Please design the coupling between a gearmotor shaft and a bought wheel. Each robot has three, and we build one robot a year. All distances run along the axle from the gearbox face.

- Shaft: 4 mm, 19 mm long, with a flat 1.5 mm from its centre starting at 4 mm.
- A mounting plate ends at 2 mm. Screw heads on it reach 3.6 mm and leave a 13 mm circle free.
- Wheel: 12.3 mm bore from 12.75 mm to a floor at 34.25 mm. Its key is 2.7 mm wide, reaches in to radius 4.8, and lies between 19.75 and 31.25 mm.
- An M4 x 12 screw holds the wheel through a 1 mm washer and the 3 mm floor.
- Torque: 0.28 N m running, 1.0 N m stalled. Side load: 40 N at 31 mm.

The wheel must come off without disturbing the shaft joint, and the shaft joint must be reachable with the wheel on.

A wheel that runs true needs its bore and seat on one axis, so both are turned in one chucking, from 6061-T6. The body is 12 mm across and 31 mm long. It starts 1.25 mm off the plate, inside the screw heads, and ends against the wheel's floor.

The 4 mm bore is 17 mm deep and holds 15.75 mm of shaft. Two M3 set screws, 90° apart, sit 5 mm from the inner end, in the open gap before the wheel. One bears on the flat; the 4 mm wall hides an M3 x 4 screw.

A milled keyway, 3 mm wide, 1.5 mm deep and 18 mm long, opens at the outer end so the wheel slides on. Its sides end at radius 5.8, as the body is round, so the key bears on them over 1.0 mm. At stall it carries 1,000 / 5.3 = 189 N over 11.5 x 1.0 mm, about 16 MPa. The end is tapped M4 for 10 mm; the screw uses 8.

CAD program (OpenSCAD, mm):

```openscad
/*
Hub. Two set screws lock it on the 4 mm shaft; its keyway drives the wheel.

z = 0 is the hub's inner end, 3.25 mm from the gearbox face; z runs outward.
*/

$fn = 96;
eps = 0.01;

M3 = 3;
SHAFT_D = 4;
HUB_D = 12;
HUB_LEN = 31;
HUB_BORE_LEN = 17;
HUB_CHAMFER = 0.5;
SET_SCREW_Z = 5;
SET_SCREW_TURNS = [0, -90];
M4 = 4;
M4_CORE = 3.3;
HUB_TAPPED = 10;
KEY_W = 3;
KEY_DEPTH = 1.5;
KEYWAY_LEN = 18;

module drum(d, z0, z1) {
    translate([0, 0, z0])
        cylinder(d = d, h = z1 - z0);
}

// A half section [r, z] revolved about z.
module turned(points) {
    rotate_extrude()
        polygon(points);
}

module keyway() {
    translate([HUB_D / 2 - KEY_DEPTH, 0, 0])
        rotate([90, 0, 90])
            linear_extrude(KEY_DEPTH + eps)
                hull() {
                    translate([0, HUB_LEN - KEYWAY_LEN + KEY_W / 2])
                        circle(d = KEY_W);
                    translate([-KEY_W / 2, HUB_LEN])
                        square([KEY_W, eps]);
                }
}

module hub() {
    difference() {
        turned([
            [0, 0],
            [HUB_D / 2 - HUB_CHAMFER, 0],
            [HUB_D / 2, HUB_CHAMFER],
            [HUB_D / 2, HUB_LEN - HUB_CHAMFER],
            [HUB_D / 2 - HUB_CHAMFER, HUB_LEN],
            [0, HUB_LEN]
        ]);
        drum(M4_CORE, -eps, HUB_LEN + eps);
        turned([
            [0, -eps],
            [SHAFT_D / 2 + 0.3, -eps],
            [SHAFT_D / 2 + 0.3, 0],
            [SHAFT_D / 2, 0.3],
            [SHAFT_D / 2, HUB_BORE_LEN],
            [0, HUB_BORE_LEN + 1.2]
        ]);
        drum(M4, HUB_LEN - HUB_TAPPED, HUB_LEN + eps);
        for (turn = SET_SCREW_TURNS)
            rotate([0, 0, turn])
                translate([0, 0, SET_SCREW_Z])
                    rotate([0, 90, 0])
                        cylinder(d = M3, h = HUB_D);
        keyway();
    }
}

hub();
```
